A double-row bearing fixes the turning table of a small servo axis. This nut clamps the bearing's outer ring against its shoulder, so the ring has no end float. Heights count from the ring's exposed face.

- Outer ring: 26 mm outside, 23 mm bore, 0.3 mm edge chamfer. The inner ring turns and must not be touched.
- Aluminium hub: M27 x 1 thread from 0.5 to 5.5 mm, core 26.1 mm.
- A 22 mm rotor sleeve turns inside the nut at up to 600 rpm; a wider rotor collar starts at 6 mm.
- Axial load from the table: 150 N.
- Tightened with a pin or face spanner from the open end.
- 400 needed a year.

The nut has to press squarely on a narrow ring while a rotor turns inside it. It is turned from 11SMnPb30, with nose and thread cut in one chucking so that the clamping face is true to the thread.

The nose is 25.6 mm across and 1.7 mm high. It passes the 26.1 mm thread core and touches only the outer ring. At 150 N the contact, between 23.2 and 25.4 mm, carries less than 2 MPa. The 23.2 mm bore clears the rotor sleeve by 0.6 mm a side.

Above the nose, 2.9 mm of thread engages, about three turns, which is ample for this load. The nut is 5.3 mm high and ends 0.2 mm below the hub's edge. A slot across its free end, 3 mm wide and 1.2 mm deep, takes a face spanner. The thread is fitted with threadlocker, kept out of the bearing: a nut that worked loose would free the ring, and after 0.7 turn would rub on the rotor collar.

The model, in OpenSCAD:

```openscad
// Ring nut.

$fn = 96;

RING_NUT_THREAD = 27;
RING_NUT_H = 5.3;
RING_NUT_BORE = 23.2;
RING_NUT_NOSE_D = 25.6;
RING_NUT_NOSE_H = 1.7;
RING_NUT_SLOT_DEPTH = 1.2;
NUT_SLOT_W = 3;

// Only its nose touches the bearing, on the outer ring.
module ring_nut() {
    bore = RING_NUT_BORE / 2;
    nose = RING_NUT_NOSE_D / 2;
    r = RING_NUT_THREAD / 2;

    difference() {
        rotate_extrude()
            polygon([
                [bore, 0],
                [nose, 0],
                [nose, RING_NUT_NOSE_H],
                [r, RING_NUT_NOSE_H + r - nose],
                [r, RING_NUT_H],
                [bore, RING_NUT_H]
            ]);
        translate([0, 0, RING_NUT_H])
            cube([RING_NUT_THREAD + 2, NUT_SLOT_W, 2 * RING_NUT_SLOT_DEPTH], center = true);
    }
}

ring_nut();
```
